- Short-circuit sensor of one breaker pole: a steel channel round the conductor pulls it in, and it strikes a trip bar.
- Datum: its 2 mm pivot pin, along y; x to the load end, z to the front.
- Channel: 12.2 mm wide, on the +x side; its pole faces, z -9 to -17.2, are met after 8° of turn.
- Trip bar: face at x -2.6, z 16.5, y -7.7 to 2.5. It must be pushed at least 1.1 mm, after some free play.
- The bar's 7 mm collar, centred at (-4.6, 8.5), must be cleared.
- Return spring: 3.3 mm outside, pushes up with 4.1 N at x -6.6, z 0, y 7.1.
- Rest stop: a post of the breaker's base, face at x -1.6, z -21 to -15, y 5.2 to 10.3; the spring holds the part against it.
- A sleeved braid, 8.7 mm wide, crosses over the middle of the pin.
- Yearly need: 600,000; -25 to 70 °C.

Pull, spring and strike lie in different planes, and a braid runs through the middle. A U shape answers this: a plate below the pivot for the magnet, and two ears beside the braid. It is blanked from 1.52 mm low-carbon steel, which carries flux well, and bent.

The plate is as wide as the channel, 12.2 mm, and reaches 17 mm below the pin. One ear has a lever with a small nib that centres the spring: 4.1 N x 6.6 mm = 27 N mm holds the plate off.

The other ear carries the finger. At 16.5 mm above the pin, 8° moves its tip 2.3 mm. The first 0.8 mm is free, which leaves 1.5 mm for the bar, more than the 1.1 it needs. The finger is cranked back on its way up to clear the collar.

Both ears have 2.1 mm bores, and zinc plating protects the steel.

CAD program (build123d, mm):

```python
"""Armature, drawn from the breaker's origin: the pivot pin, the brief's datum, lies at x 36.6, z 26."""

from math import copysign
from build123d import *

PLATE_T = 1.52
TRIP_BAR_AT = Vector(32, 34.5)
ARMATURE_AT = Vector(36.6, 26)
ARMATURE_PIN = 2
PLAY = 0.1
FINGER_GAP = 0.8
CALIBRATION_Z = 42.5
MAGNET_W, ARMATURE_W, TIGHT_R, ARMATURE_X, ARMATURE_SPRING_X, FINGER_X = 12.2, 15.8, 0.8, 35, 30, 37.8
PADDLE = 2
ARMATURE_EARS = (21.8, 18.3)
CUT = Mode.SUBTRACT


def xyz(point, y=0):
    return [point.X, y, point.Y]


ARMATURE_SPRING_Y = (ARMATURE_W - PLATE_T) / 2


def channel(width, thickness, web, tips):
    """Middle line of a U whose web's outer face lies at web."""
    half, middle = (width - thickness) / 2, web + copysign(thickness / 2, tips - web)
    return [(-half, tips), (-half, middle), (half, middle), (half, tips)]


ARMATURE_PATH = channel(ARMATURE_W, PLATE_T, ARMATURE_X, 39.7)


def across(d, length, points=((0, 0),), ys=(0,), mode=Mode.ADD):
    """Shafts or bores along y."""
    with BuildPart(mode=Mode.PRIVATE) as rounds:
        with Locations([tuple(xyz(Vector(p), y)) for p in points for y in ys]):
            Cylinder(d / 2, length, rotation=(90, 0, 0))
    add(rounds.part, mode=mode)


def outline(*corners, r=0, mode=Mode.ADD):
    """A polygon with rounded corners, for a sketch."""
    with BuildSketch(mode=Mode.PRIVATE) as polygon:
        Polygon(*corners, align=None)
        if r:
            fillet(polygon.vertices(), r)
    add(polygon.sketch, mode=mode)


def bent(plane, path, thickness, radius):
    """Section of sheet bent along a middle line, with this inside radius."""
    with BuildSketch(plane) as section:
        with BuildLine():
            FilletPolyline(*path, radius=radius + thickness / 2)
        trace(line_width=thickness)
    return section.sketch


(high, low), back, seat, tip = ARMATURE_EARS, ARMATURE_PATH[0][1], ARMATURE_AT.Y, TRIP_BAR_AT.X + PADDLE + FINGER_GAP
ear = [(34, 23.4), (37.4, 23.4), (37.4, 20), (back, 20), (back, 28.7)]
lever = [(ARMATURE_SPRING_X + x, seat + z) for x, z in ((6, 2.7), (4, 2.3), (-2, 2.3), (-2, 0), (-0.8, 0), (-0.8, -1.8), (0.8, -1.8), (0.8, 0))]
head = [(x, CALIBRATION_Z + z) for x, z in ((FINGER_X + 1.6, 0.8), (tip, 0.8), (tip, -0.8), (FINGER_X, -3.5))]
finger = [(FINGER_X + 3.3, 30), *head, (FINGER_X, 30), (34, 28.2)]  # cranked back, clear of the trip bar's collar
with BuildPart() as armature:
    extrude(bent(Plane.YX.offset(-high), ARMATURE_PATH, PLATE_T, TIGHT_R), high - low, dir=(0, 0, -1))
    with BuildSketch(Plane.YZ.offset(ARMATURE_X)):
        side = [(MAGNET_W / 2, 9), (MAGNET_W / 2, low - 1.6), (4.9, low - 1.6), (4.9, 20)]
        outline(*side, *[(-y, z) for y, z in side[::-1]], r=0.5)
    extrude(amount=PLATE_T)
    for y, arm in ((ARMATURE_SPRING_Y, [*lever, (34, seat)]), (-ARMATURE_SPRING_Y, finger)):
        with BuildSketch(Plane.XZ.offset(-y)):
            outline(*ear, *arm, r=0.3)
        extrude(amount=PLATE_T / 2, both=True)
    across(ARMATURE_PIN + PLAY, 20, [ARMATURE_AT], mode=CUT)

result = armature.part
```
